If power fails, an operator unlatches an instrument's lid by pushing a hex key in from the left. We need the lever that turns this push into a pull on the latch bar. Heights are from its pivot axis, which runs front to back.

1. The pivot is a fixed shoulder, 4.96 mm in diameter and 6 mm long.
2. The key comes in 22 mm below the axis, through a 4 mm hole in line with the middle of the shoulder.
3. The latch bar lies 9.3 to 11.8 mm above the axis. It has a slot 4.5 mm wide and 6 mm deep, which must move from 1.5 mm right of the axis to 1.5 mm left.
4. The deck's underside is 12 mm above the axis.
5. The greased bar resists with up to 32 N. The operator may need at most 20 N.
6. We build 1,000 instruments a year, with one lever in each.

The key pushes right and the bar must go left, so a lever pivoted between them does the job. Its arms are 22 mm to the key and 10 mm to the bar. The push is then 32 x 10 / 22 = 14.5 N, within the 20 N allowed. Equal arms would need 32 N.

It is a flat profile, laser-cut from 5 mm stainless 304. That thickness fits the 6 mm shoulder and slot with room to turn. The pivot hole is drilled to 5.2 mm.

The upper arm ends in a 4 mm round nose, which can tilt in the 4.5 mm slot as the lever swings 8.6 degrees either side of upright. The nose is cut flat on top. A full circle would touch the deck at mid-swing; the flat keeps about 0.7 mm clear.

The lower arm runs 4 mm past the key's line, so the key still meets it when it is tilted.

The upper arm is 3 mm wide. Where it leaves the hub, 32 N x 4.7 mm / 7.5 mm³ gives 20 MPa, which is low for this steel.

The part in build123d (millimetres):

```python
"""Rocker. A key pushed in from the left swings it, and its nose draws the latch bar back."""

from collections import namedtuple
from math import radians, tan
from build123d import *

PITCH = {3: 0.5, 4: 0.7, 5: 0.8, 6: 1}
ROCKER_AT, ROCKER_T, ROCKER_ARM, KEY_Z = (-89, 62, 98.5), 5, 10, 76.5
Bore = namedtuple("Bore", "at way d depth tap sink ream", defaults=(False, 0, False))
UP = (0, 0, 1)
AFT = (1, 0, 0)
ROCKER_HOLES = [Bore((-ROCKER_T / 2, 0, 0), AFT, 5.2, 7)]
CUT, BASE = Mode.SUBTRACT, (Align.CENTER, Align.CENTER, Align.MIN)


def both(half, middle=0):
    return middle - half, middle + half


def rect(u, v, r=0, mode=Mode.ADD):
    """A rectangle between limits, in the current sketch."""
    with Locations((sum(u) / 2, sum(v) / 2)):
        size = abs(u[1] - u[0]), abs(v[1] - v[0])
        RectangleRounded(*size, r, mode=mode) if r else Rectangle(*size, mode=mode)


def rod(d, length, at=(0, 0, 0), way=UP, mode=Mode.ADD, draft=0):
    with Locations(Plane(at, z_dir=way)):
        Cone(d / 2, d / 2 - length * tan(radians(draft)), length, align=BASE, mode=mode) if draft else Cylinder(d / 2, length, align=BASE, mode=mode)


def drill(holes):
    for h in holes:
        rod(h.d, h.depth, h.at, h.way, CUT)
        if h.tap:
            rod(h.d - PITCH[h.d], h.depth + 1.6 * PITCH[h.d], h.at, h.way, CUT)
        if h.sink:
            rod(h.sink, (h.sink - h.d) / 2, h.at, h.way, CUT, draft=45)


with BuildPart() as p:
    with BuildSketch(Plane.YZ):
        Circle(5.5)
        rect(both(1.5), (0, ROCKER_ARM))
        rect(both(2.5), (KEY_Z - ROCKER_AT[2] - 4, 0), 1.5)
        with Locations((0, ROCKER_ARM)):
            Circle(2)
        rect(both(2), (ROCKER_ARM + 1.2, ROCKER_ARM + 2), mode=CUT)
    extrude(amount=ROCKER_T / 2, both=True)
    drill(ROCKER_HOLES)

result = p.part
```
